- Side plate of a camera gimbal: holds the idler bearing opposite the tilt motor. Datum: tilt axis; x back toward the cross-bar, y up.
- Idler housing: 46 mm across, 20 mm spigot by 1.5 mm, four M3 threads on a 30 mm circle at 45 degrees.
- Cross-bar: its 6 x 20 mm end stands against the plate, centred at x = 78. M3 threads at y = ±3.5; 2 mm dowels at y = ±7.5, whose spacing varies by ±0.07 mm.
- The bearing must stay in line with the motor on the far side.
- Load: 13 N down at the axis in a 3 g landing.
- Room: 55 mm above the axis, 30 mm below and in front.
- One per gimbal, 120 a year.

All interfaces lie in one plane, so this is a 3 mm sheet of 6061-T6, cut by laser. The load is small: 13 N x 78 mm = 1.0 N m at the bar.

Alignment needs more care. Two close holes would not always go over dowels whose spacing varies by 0.07 mm. The upper dowel therefore gets a reamed 2.02 mm hole, which places the plate. The lower gets a slot of 2.4 x 2.04 mm pointing at that hole: 0.2 mm of freedom each way along it, almost none across. Both seats are finished on the mill, since a laser edge is too coarse for this fit.

From the 20 mm wide end at the bar the plate broadens toward the axis, where a 20.2 mm hole centres the housing. It extends 48 mm above the axis and 26 mm below. One large window lightens the span to the bar, and a smaller one the part above the housing.

The model, in build123d:

```python
"""Idler arm."""

import math
from build123d import *

M3_CLEAR = 3.4
PIN_PRESS = 0.02
TILT_Y = -10
G_H = 25
G_BOSS_D = 20
G_BASE_PCD = 30
NECK_Y = 96
BAR_T = 6
BAR_H = 20
BAR_PITCH = 7
SIDE_T = 3
BAR_Y = NECK_Y - G_H
REACH = BAR_Y - BAR_T / 2 - TILT_Y
IDLER_Z = (-26, 48)
PEG_D = 2
BAR_PEGS = 15
PEG_HOLE, PEG_SLOT = PEG_D + PIN_PRESS, (2.4, 2.04)  # each plate takes one dowel in a reamed hole and the other in a milled slot, whose width holds +-0.02
CUT = Mode.SUBTRACT


def circle_of(pcd, count=4, start=45):
    return [(pcd / 2 * math.cos(math.radians(start + 360 * k / count)), pcd / 2 * math.sin(math.radians(start + 360 * k / count))) for k in range(count)]


def outline(points, radius=0, plane=Plane.XY):
    """A polygon with rounded corners, as a sketch. A third number is that corner's own radius."""
    with BuildSketch(plane) as sketch:
        with BuildLine():
            Polyline(*[point[:2] for point in points], close=True)
        make_face()
        for x, y, r in [(*point, radius)[:3] for point in points]:
            if r:
                fillet(sketch.vertices().sort_by(lambda v: math.hypot(v.X - x, v.Y - y))[0], r)
    return sketch.sketch


def peg_seats(hole, slot):
    """The hole places a plate on its dowels; the slot points at the hole, so it clocks the plate and leaves their distance free."""
    with BuildSketch() as sketch:
        with Locations(hole):
            Circle(PEG_HOLE / 2)
        with Locations(slot):
            SlotOverall(*PEG_SLOT, rotation=math.degrees(math.atan2(hole[1] - slot[1], hole[0] - slot[0])))
    return sketch.sketch


def motor_face(pilot, pcd):
    """The pilot and screw holes that take the idler housing."""
    with BuildSketch() as sketch:
        Circle(pilot / 2 + 0.1)
        with Locations(*circle_of(pcd)):
            Circle(M3_CLEAR / 2)
    return sketch.sketch


ARM_SEATS = [(REACH, side * BAR_PEGS / 2) for side in (1, -1)]

face, seats, end = motor_face(G_BOSS_D, G_BASE_PCD), peg_seats(*ARM_SEATS), REACH + BAR_T / 2 + 1
rim = outline([(-26, IDLER_Z[1], 30), (28, IDLER_Z[1], 40), (end, BAR_H / 2), (end, -BAR_H / 2), (12, IDLER_Z[0], 30), (-26, IDLER_Z[0], 25)], 2)
windows = [outline([(28, 38), (68, 8), (68, -5), (28, -15)], 4), outline([(-13, 41), (21, 41), (21, 27), (-13, 27)], 6)]
with BuildPart() as part:
    with BuildSketch():
        add(rim)
        add(windows, mode=CUT)
        with Locations((REACH, BAR_PITCH / 2), (REACH, -BAR_PITCH / 2)):
            Circle(M3_CLEAR / 2, mode=CUT)
        add(seats, mode=CUT)
    extrude(amount=SIDE_T)
    extrude(face, SIDE_T, mode=CUT)

result = part.part
```
